A 3 mm aramid rope ends at this part on a flying camera carrier: it is wound 4⅓ times round it, and a clamp beyond holds the tail. The part sits on a 6 mm plate with a 48 mm bore and six 3.4 mm holes on a 54 mm circle; M3 x 12 screws come from the plate's far side. The rope pulls with up to 1,200 N and must leave in line with the plate's swivel, 31 mm to the side of the bore's axis, with its loaded turn next to the plate. Up to two 2 mm safety wires pass through the middle. It works outdoors in rain, and 48 are needed a year.

The rope's line sets the diameter: a 60 mm drum puts the rope's centre at 31.5 mm, within 0.5 mm of the swivel's line. Turns laid side by side need 4⅓ x 3 + 3 = 16 mm of width. The plate guards one side, and a 70 mm flange, 2 mm thick, guards the other; it stands 5 mm above the drum, more than the rope's thickness.

A 3 mm spigot in the plate's bore takes the 1,200 N, about 12 MPa on the 2 mm left between chamfers. The screws then only stop rotation: 1,200 N x 31.5 mm / 27 mm / 6 = 233 N each. Their threads are 7.5 mm deep for 6 mm of screw.

The ring is turned from 6061-T6 tube, since the 44 mm bore is wanted anyway for the wires and saves weight. Edges are chamfered 0.5 mm, and anodising protects it from rain.

The part in CadQuery (millimetres):

```python
"""Rope ring."""

import cadquery as cq

THREAD_PITCH = {3: 0.5, 4: 0.7, 5: 0.8, 6: 1, 12: 1.75}
TAP_DRILL = {3: 2.5, 4: 3.3, 6: 5, 12: 10.2}
LEAD_IN = 0.5
SLIP = 0.04
RING_D = 70
RING_BORE = 48
RING_PCD = 54
RING_SCREWS = 6
DRUM_D, DRUM_W, DRUM_BORE, DRUM_FLANGE, DRUM_SPIGOT = 60, 16, 44, 2, 3


def tapped(m, depth):
    """A blind thread, drilled three pitches deeper."""
    places = cq.Workplane("XY").polarArray(RING_PCD / 2, 0, 360, RING_SCREWS)
    thread = places.circle(m / 2).extrude(depth)
    drill = places.circle(TAP_DRILL[m] / 2).extrude(depth + 3 * THREAD_PITCH[m])
    return thread.union(drill)


drum = (
    cq.Workplane("XY", origin=(0, 0, -DRUM_SPIGOT))
    .circle((RING_BORE - SLIP) / 2)
    .extrude(DRUM_SPIGOT)
    .faces("<Z")
    .edges()
    .chamfer(LEAD_IN)
    .faces(">Z")
    .workplane()
    .circle(DRUM_D / 2)
    .extrude(DRUM_W)
    .faces(">Z")
    .workplane()
    .circle(RING_D / 2)
    .extrude(DRUM_FLANGE)
    .edges(cq.selectors.RadiusNthSelector(-1))
    .chamfer(LEAD_IN)
    .faces(">Z")
    .workplane()
    .hole(DRUM_BORE)
    .edges(cq.selectors.RadiusNthSelector(0))
    .chamfer(LEAD_IN)
    .cut(tapped(3, 7.5))
)

result = drum
```
